The rod of a metronome's pendulum carries a bob below its pivot and a sliding weight above. Heights are from the pivot, up positive.

- Hub at 0: a 3.0 mm spigot is staked through the rod against a 4.6 mm shoulder.
- Bob at -27.7: a 2.5 mm wide channel, clamped at its centre, adjustable 1.5 mm up and down.
- Weight: a 2.5 mm channel. Its top edge is set between 23.7 and 62.3, and it must stop just past both. Its lower stop face is 9.3 below that edge, and the channel below the face is 3.4 wide.
- Catch: flanks 3.2 apart that reach down to 63.5; lifted, it clears everything below 65.3.

At 50° of swing the rod leans on stops 5 to 8 mm from the pivot while a finger pushes its tip with 8 N. Keep it light, because its mass works against the bob. Fingers touch it. 60,000 a year.

The worst moment is at the outer edge of the stop: 8 N × 56.3 mm = 450 N mm. A strip 2.4 mm wide, which slides in the 2.5 mm channels, and 1.1 thick sees about 425 MPa. Hard 301 spring strip takes that with more than a factor of two; soft steel would bend. It also stays bright under fingers, and the rod weighs only about 2 g.

Round the 3.0 mm hole the strip widens to a 6.4 mm eye, which leaves 1.7 mm of metal each side for the staking.

The weight's stops are ears 3.0 mm wide, cut in the same outline. The lower pair ends at 12.8 and stops the weight 1.6 mm below its lowest setting; the upper pair begins at 62.6, 0.3 mm above the highest. The upper ears run on to the tip at 64.3, where the catch holds them with 0.1 mm a side.

The rod is pierced, blanked, deburred and polished.

The part in CadQuery (millimetres):

```python
"""Rod."""

import cadquery as cq

ROD_W, ROD_T, ROD_TOP, EAR_W, EYE_D = 2.4, 1.1, 64.3, 3, 6.4
BOB_Y = -27.7
TAIL_L = 3
WEIGHT_Y = 22.1
WEIGHT_RIB = 0.9
WEIGHT_RIB_Y = -8.9
SPIGOT_D = 3
TICK_TOP = 62.3
TRAVEL = TICK_TOP + 0.3 - WEIGHT_Y


def both_sides(points):
    """The right half of an outline, and its mirror image."""
    return points + [(-x, y) for x, y in reversed(points)]


LOW_STOP = WEIGHT_Y + WEIGHT_RIB_Y - WEIGHT_RIB / 2 + 0.06
ROD_OUTLINE = both_sides([
    (ROD_W / 2, BOB_Y - TAIL_L),
    (ROD_W / 2, -EYE_D / 2), (EYE_D / 2, -EYE_D / 4), (EYE_D / 2, EYE_D / 4), (ROD_W / 2, EYE_D / 2),  # eye
    (ROD_W / 2, LOW_STOP - 2), (EAR_W / 2, LOW_STOP - 1.4), (EAR_W / 2, LOW_STOP), (ROD_W / 2, LOW_STOP),  # ears that stop the weight
    (ROD_W / 2, WEIGHT_Y + TRAVEL), (EAR_W / 2, WEIGHT_Y + TRAVEL), (EAR_W / 2, ROD_TOP)])

# where the eye runs into the rod
EYE_NECK = cq.selectors.BoxSelector((-EAR_W / 2, -EYE_D / 2 - 0.1, -ROD_T), (EAR_W / 2, EYE_D / 2 + 0.1, ROD_T))

rod = (
    cq.Workplane("XY")
    .workplane(offset=-ROD_T / 2)
    .polyline(ROD_OUTLINE)
    .close()
    .extrude(ROD_T)
    .edges("|Z").edges(EYE_NECK).fillet(0.5)
    .edges("|Z and (>X or <X)").fillet(1.5)
    .edges("|Z and <Y").fillet(0.6)
    .edges("|Z and >Y").fillet(0.5)
    .faces(">Z").workplane(origin=(0, 0, 0))
    .hole(SPIGOT_D)
)

result = rod
```
